- Earth terminal on the front of an oil-filled transformer tank, where the site's earth cable is bolted on.
- It stands on the outer face of a 4 mm steel wall with oil behind it. The wall must not be pierced.
- Thread for the cable: M12, as EN 50216-4 asks.
- Supplied with it: an M12 × 20 bolt, a plain washer 24 mm across and 2.5 mm thick, and a spring washer 2.5 mm thick when flat. The cable lug goes under the washers. The bolt must not bottom, even with no lug fitted.
- Room: a round earth label, 26 mm across, is centred on the wall 29 mm above the terminal's axis.
- Fault current: up to about 1.3 kA, for a short time.
- Outdoors, with rain and -40 to +40 °C.
- Yearly need: 1,000.

The 4 mm wall is too thin for an M12 thread and has oil behind it, so the thread goes into a solid boss welded on outside. The boss is turned from S235, which welds to the tank and conducts well enough. Round the thread there is π/4 × (25² - 12²) = 378 mm² of steel, or 3.4 A/mm² at 1.3 kA.

- **Diameter, 25 mm:** the 24 mm washer is supported all round. The label starts 29 - 13 = 16 mm from the axis, so 3.5 mm is left.
- **Length, 28 mm:** the thread is 18 mm deep and stops 10 mm short of the welded face, out of the weld's heat.
- **Bolt:** without a lug it enters 20 - 5 = 15 mm, which leaves 3 mm of thread below its tip.
- **Blind hole:** the drill's point stops 2.9 mm short of the wall, so water in the thread cannot reach the joint behind.

Both ends have 0.5 mm chamfers. The boss is painted with the tank, with its thread and end face masked.

The part in CadQuery (millimetres):

```python
"""Earth boss."""

import cadquery as cq

COARSE = {4: 0.7, 5: 0.8, 8: 1.25, 10: 1.5, 12: 1.75}
MOUTH = 0.5
DRILL_POINT = 0.3  # length of a drill's point, in diameters
EARTH_BOSS_D = 25
EARTH_BOSS_L = 28
BOSS_BASE, BOSS_UNTAPPED = 6, 10  # from a boss's welded face to its hole and to its thread
STEM = 12


def blind_hole(d, depth, tapped=0):
    """A drilled hole from z = 0 downward, with its point; d is the thread if it is tapped."""
    core = d - COARSE[d] if tapped else d
    mouth = [(d / 2, 0), (d / 2, -tapped), (core / 2, -tapped)] if tapped else [(d / 2, 0)]
    return (
        cq.Workplane("XZ")
        .polyline([(0, 0), *mouth, (core / 2, -depth), (0, -depth - DRILL_POINT * core)])
        .close()
        .revolve(360, (0, 0), (0, 1))
    )


thread_d = STEM
d = EARTH_BOSS_D
length = EARTH_BOSS_L

boss = (
    cq.Workplane("XY")
    .circle(d / 2)
    .extrude(length)
    .cut(blind_hole(thread_d, length - BOSS_BASE, length - BOSS_UNTAPPED).translate((0, 0, length)))
    .faces("<Z or >Z")
    .edges()
    .chamfer(MOUTH)
)

result = boss
```
